This is the aft cross member of a small underwater ROV's frame. It ties two side plates together and steadies the dry hull and two gripper drives. Positions are y from the centre line (port positive) and z up from the skid soles, in mm.

- Hull tube: 120 diameter, at y 0, z 101.
- Drive tubes: 45 diameter, at y 0, z 210 and at y −64, z 41. The lower one presses with up to 18 N when its gripper is loaded.
- Side plates: inner faces at y ±110, 10 thick, each with a slot 10.3 wide for z 31 to 45, and 4.2 mm thread-forming screws at z 21 and 55.
- A tail plate butts on the aft face. Its two 4.2 mm screws pass through at y ±40, z 166, and bring part of a thruster's 28 N. They also clamp a 6 mm plate on the front face, between the hull and the upper drive.
- Fresh, chlorinated water; the frame should add little weight in it.
- Two a year.

HDPE takes up almost no water and is slightly lighter than it, so this plate costs no buoyancy. Routing 10 mm sheet suits two a year and matches the side plates' slots.

The tabs carry the load between plates, so the screws only pull them together. Their 3.2 mm pilots are drilled 19 deep into the edges, above and below each tab. Reliefs at the tabs' roots clear the round cutter, which lets the shoulders seat flat.

All tube bores have 0.3 mm of play. The upper drive rests in a half-round cradle that ends at its axis, z 210. The lower drive has a closed bore, with about 4.9 mm of plate left between it and the hull's. That web is thin, but the 18 N is spread over a 45 mm tube. A matching bore to port stays empty and lets water through.

CAD program (build123d, mm):

```python
"""Rear bulkhead, drawn flat: x is the brief's y (to port), y is its z (up), and z runs forward from the aft face."""

import math
from build123d import *

PLATE_PLAY = 0.3  # in routed slots and bores
CLEAR = {2.5: 2.9, 2.9: 3.4, 3: 3.4, 4: 4.5, 4.2: 4.5}  # clearance holes
PILOT = {2.2: 1.7, 2.9: 2.3, 4.2: 3.2}  # for thread-forming screws
PLATE, SIDE_Y, DOGBONE = 10, 110, 2.5  # SIDE_Y: the side plates' inner faces
REAR_TAB, REAR_SCREW_Z, REAR_FOOT, REAR_SHOULDER = (31, 45), (21, 55), 12, 62
RING_R = 70
REAR_TOWER = (55, 177)
CRADLE_W = 30
TAIL_SCREW_Y = 40
HULL_D = 120
HULL_Z = 101
TAIL_Z = HULL_Z + HULL_D / 2
WRIST_D = 45
UPPER_Z = 245
GEAR_MODULE = 1
GEAR_TEETH = 35
UPPER_DRIVE_Z = UPPER_Z - GEAR_MODULE * GEAR_TEETH
LOWER_Y = -64
LOWER_Z = 41
X = Vector(1, 0, 0)
UP = (Align.CENTER, Align.CENTER, Align.MIN)


def both_sides(half):
    """A symmetric outline from its right half."""
    return [*half, *[(-x, y, r) for x, y, r in reversed(half)]]


def outline(points, plane=Plane.XY):
    """A face through (x, y, corner radius)."""
    with BuildSketch(plane) as face:
        with BuildLine():
            Polyline(*[p[:2] for p in points], close=True)
        make_face()
        for x, y, r in points:
            if r:
                fillet(face.vertices().sort_by_distance((x, y, 0))[0], r)
    return face.sketch


def holes(d, points):
    with Locations(*points):
        Circle(d / 2, mode=Mode.SUBTRACT)


def dogbones(points, toward):
    """Reliefs for a round cutter in square inside corners that open toward a point."""
    holes(2 * DOGBONE, [(x + math.copysign(1.6, toward[0] - x), y + math.copysign(1.6, toward[1] - y)) for x, y in points])


def hole(at, along, d, depth, **more):
    return {"at": list(at), "along": list(along), "d": d, "depth": depth, **more}


def drill(table):
    """Cuts drilled holes with their points, threads, reamed sizes and countersinks."""
    for h in table:
        with Locations(Plane(Vector(h["at"]) - Vector(h["along"]), z_dir=h["along"])):
            Cylinder(h.get("ream", h["d"]) / 2, h["depth"] + 1, align=UP, mode=Mode.SUBTRACT)
            if "tap" in h:
                Cylinder(h["tap"] / 2, h["tap_depth"] + 1, align=UP, mode=Mode.SUBTRACT)
            if "countersink" in h:
                Cone(h["countersink"] / 2 + 1, 0, h["countersink"] / 2 + 1, align=UP, mode=Mode.SUBTRACT)
            with Locations((0, 0, h["depth"] + 1)):
                Cone(h["d"] / 2, 0, 0.3 * h["d"], align=UP, mode=Mode.SUBTRACT)


EDGE_DEEP = 19  # pilots in the plates' edges
REAR_EDGE_HOLES = [hole((s * SIDE_Y, z, PLATE / 2), -s * X, PILOT[4.2], EDGE_DEEP) for s in (-1, 1) for z in REAR_SCREW_Z]
WRIST_AXES = ((0, UPPER_DRIVE_Z), (LOWER_Y, LOWER_Z))
TAIL_SCREWS = [(s * TAIL_SCREW_Y, TAIL_Z + PLATE / 2) for s in (-1, 1)]


def tab_edge(tab):
    """The corners of a tab that goes through a side plate."""
    return [(SIDE_Y, tab[0], 0), (SIDE_Y + PLATE, tab[0], 0), (SIDE_Y + PLATE, tab[1], 0), (SIDE_Y, tab[1], 0)]


def tab_reliefs(tab):
    for s in (-1, 1):
        for z, way in zip(tab, (-1, 1)):
            dogbones([(s * SIDE_Y, z)], (2 * s * SIDE_Y, z + way))


half, top = REAR_TOWER
with BuildPart() as plate:
    with BuildSketch():
        add(outline(both_sides([(SIDE_Y, REAR_FOOT, 0), *tab_edge(REAR_TAB), (SIDE_Y, REAR_SHOULDER, 0), (92, REAR_SHOULDER, 6), (RING_R, 84, 15), (RING_R, 130, 30),
                                (half, 150, 12), (half, top, 5), (CRADLE_W, top, 6), (CRADLE_W, UPPER_DRIVE_Z, 2)])))
        tab_reliefs(REAR_TAB)
        holes(HULL_D + PLATE_PLAY, [(0, HULL_Z)])
        holes(WRIST_D + PLATE_PLAY, [*WRIST_AXES, (-LOWER_Y, LOWER_Z)])
        holes(CLEAR[4.2], TAIL_SCREWS)
    extrude(amount=PLATE)
    drill(REAR_EDGE_HOLES)

result = plate.part
```
